A hand-cranked washer drains through a thin corrugated hose. This part forms the hose's free end and takes the cap. Sizes in mm.

- Hose: LDPE, wall 0.4, bore 16.6. Inside, its ribs open to 20.6; they are 1.3 wide at a pitch of 3.2, the first centred 1.6 from the end. The last 13 are straight.
- The hose ends about 100 past the machine's widest point. The water must leave at least 250 past it.
- Cap: plug 15.3 across and 5.5 long; a rim round it, 17.5 inside and 4 deep; and, on a tether, a ring 18.2 inside and 1.6 thick, 35 behind the cap's seat. The ring must stay on the part, yet let the cap draw out by 6.
- At least 11 clear throughout, so that 8 L drain in two minutes.
- 0.03 bar at most, 50 °C, detergent. No drips.
- 50,000 a year.

I make it a stiff PP tube, so that the soft hose and the soft cap both seal by stretching or squeezing against it.

The nipple is 17.2 mm across and stretches the hose's bore by 0.6 mm. Three barbs of 18 mm snap into the hose's last three ribs.

The tail is 193 mm long, which puts the water nearly 300 mm past the machine. Such a bore needs two core pins that meet in the middle. From 15 mm at each end, at 0.55 degrees a side, it narrows to 13.0 mm, well over the 11 mm asked. The cost is that this length of the drain doesn't bend.

The end is 17 mm outside, inside the cap's rim, and its 15 mm bore squeezes the plug by 0.3 mm. A collar, 19.4 mm across and 27 mm from the end, holds the cap's ring and leaves it the 6 mm of travel. Nine coarse ribs ring the part near the hose; the mould parts along the length to release them.

The part in CadQuery (millimetres):

```python
"""Hose outlet."""

from math import radians, tan
import cadquery as cq

THIN = 2
HOSE_BORE = 16.6
FINE_PITCH = 3.2
NIPPLE_L = 13
NIPPLE_SQUEEZE = 0.3
NIPPLE_BARB = 0.4
COARSE_D, GROOVE_D, COARSE_PITCH, COARSE_RIBS = 19.5, 17, 8.4, 9
TAIL_L, TAIL_D, OUTLET_D, OUTLET_BORE, COLLAR_AT, COLLAR_H = 193, 18.5, 17, 15, 166, 1.2


def lean(height, angle):
    return abs(height) * tan(radians(angle))


def bead(at, r, height):
    """Four corners of a half section: a ring that stands so high on the radius r."""
    return [(r, at - 0.8 - height), (r + height, at - 0.5), (r + height, at + 0.5), (r, at + 0.8 + height)]


# Two core pins meet in the middle; the outer one sizes the plug's seat
middle = (TAIL_L - NIPPLE_L) / 2
bore = OUTLET_BORE / 2
waist = bore - lean(TAIL_L - middle, 0.55)

nipple, crest, groove, end = HOSE_BORE / 2 + NIPPLE_SQUEEZE, COARSE_D / 2, GROOVE_D / 2, OUTLET_D / 2
# The nipple stretches the hose's last grooves, and a barb snaps into each rib between them
barbs = [
    (r, z - k * FINE_PITCH)
    for k in (2.5, 1.5, 0.5)
    for r, z in ((nipple, -0.6), (nipple + NIPPLE_BARB, 0.2), (nipple + NIPPLE_BARB, 0.6), (nipple, 0.6))
]
coarse = [
    (r, k * COARSE_PITCH + z)
    for k in range(COARSE_RIBS)
    for r, z in ((crest, 1), (crest, COARSE_PITCH - THIN), (groove, COARSE_PITCH - 1), (groove, COARSE_PITCH))
]
profile = [
    (bore, -NIPPLE_L),
    (nipple - 0.5, -NIPPLE_L),
    (nipple, THIN - NIPPLE_L),
    *barbs,
    (nipple, 0),
    (crest - 0.5, 0),
    *coarse,
    (TAIL_D / 2, COARSE_RIBS * COARSE_PITCH + 1),
    *bead(COLLAR_AT, end, COLLAR_H),
    (end, TAIL_L),
    (bore, TAIL_L),
    (waist, middle),
]

result = cq.Workplane("XZ").polyline(profile).close().revolve(360, (0, 0, 0), (0, 1, 0))
```
